The driven wheels of a palm-sized robot each turn on a fixed axle, which also keeps the wheel on. Measured outward from the face of the plastic boss that carries it, in mm:

- Boss: blind hole, 1.19 diameter (+0.04/−0.05), 3.7 deep.
- Wheel: plastic, bore 1.3, 3.0 long; it needs 0.2 to 0.4 of end play.
- Housing wall: 4.5 from the boss.
- Load: up to 1.3 N across the axle at 1.35, from the motor's shaft and the surface the tyre rolls on.
- Speed: up to 150 turns a minute, both ways, unlubricated.
- The axle goes in from outside, through the wheel, and stays in for life.
- 60,000 a year.

A short wire with a head is what cold heading makes fastest and with least waste, and 60,000 a year suits it. Stainless steel stays smooth and free of rust in a dry plastic bore.

The shank is 1.2 mm, so the wheel has 0.1 mm of play. Bending at the boss is 1.3 × 1.35 = 1.8 N mm, or about 10 MPa, so strength is no concern.

The length under the head is 7 mm. When the pin bottoms in its 3.7 mm hole, 3.3 mm is left for the 3.0 mm wheel, which sets the end play without a gauge. The head is 2.4 mm across and 0.7 mm high, and ends 0.5 mm short of the housing. Both ends are chamfered by 0.2 mm, which helps the pin find its hole.

A straight knurl on the inner 3 mm gives the grip. A plain shank is only 0.01 mm over the nominal hole, less than the hole's tolerance, and in the largest hole, 1.23 mm, it is 0.03 mm loose. Pin and wheel could then fall out until the housing is on; after that the pin could still slide out 0.5 mm, until its head meets the wall, and the wheel's end play would grow from 0.3 to 0.8 mm, twice the most it may have. The knurl is 1.28 mm across the crests: this passes through the wheel's 1.3 mm bore and is still 0.05 mm over the largest hole. It is rolled after heading, and begins 0.7 mm inside the boss, so the wheel turns on plain shank.

CAD program (FreeCAD, mm):

```python
"""Wheel pin. Its z = 0 is under the head, 3.3 outward from the boss's face; z points outward."""

import math

import FreeCAD as App
import Part
from FreeCAD import Vector

WHEEL_PIN_D = 1.2
WHEEL_PIN_L = 7
WHEEL_PIN_HEAD = (2.4, 0.7)
WHEEL_PIN_KNURL, WHEEL_PIN_KNURL_D = 3, 1.28  # length, and diameter across the crests: through the wheel's 1.3 bore, and tight in a 1.23 hole


def hexagon(turn):
    angles = [math.radians(turn + 60 * i) for i in range(6)]
    r = WHEEL_PIN_KNURL_D / 2
    points = [Vector(r * math.cos(a), r * math.sin(a), -WHEEL_PIN_L) for a in angles]
    return Part.Face(Part.makePolygon(points + points[:1]))


# straight knurl: two hexagons make its twelve crests
up = Vector(0, 0, WHEEL_PIN_KNURL)
knurl = hexagon(0).extrude(up).fuse(hexagon(30).extrude(up)).removeSplitter()

# the inner end's chamfer, 0.2 on the shank
knurl = knurl.common(Part.makeCone(WHEEL_PIN_D / 2 - 0.2, WHEEL_PIN_D / 2 - 0.2 + WHEEL_PIN_L, WHEEL_PIN_L, Vector(0, 0, -WHEEL_PIN_L)))

shank_l = WHEEL_PIN_L - WHEEL_PIN_KNURL
shank = Part.makeCylinder(WHEEL_PIN_D / 2, shank_l, Vector(0, 0, -shank_l))

head = Part.makeCylinder(WHEEL_PIN_HEAD[0] / 2, WHEEL_PIN_HEAD[1])
head = head.makeChamfer(0.2, [e for e in head.Edges if e.CenterOfMass.z > WHEEL_PIN_HEAD[1] - 0.01])

result = knurl.multiFuse([shank, head]).removeSplitter()
Part.show(result)
```
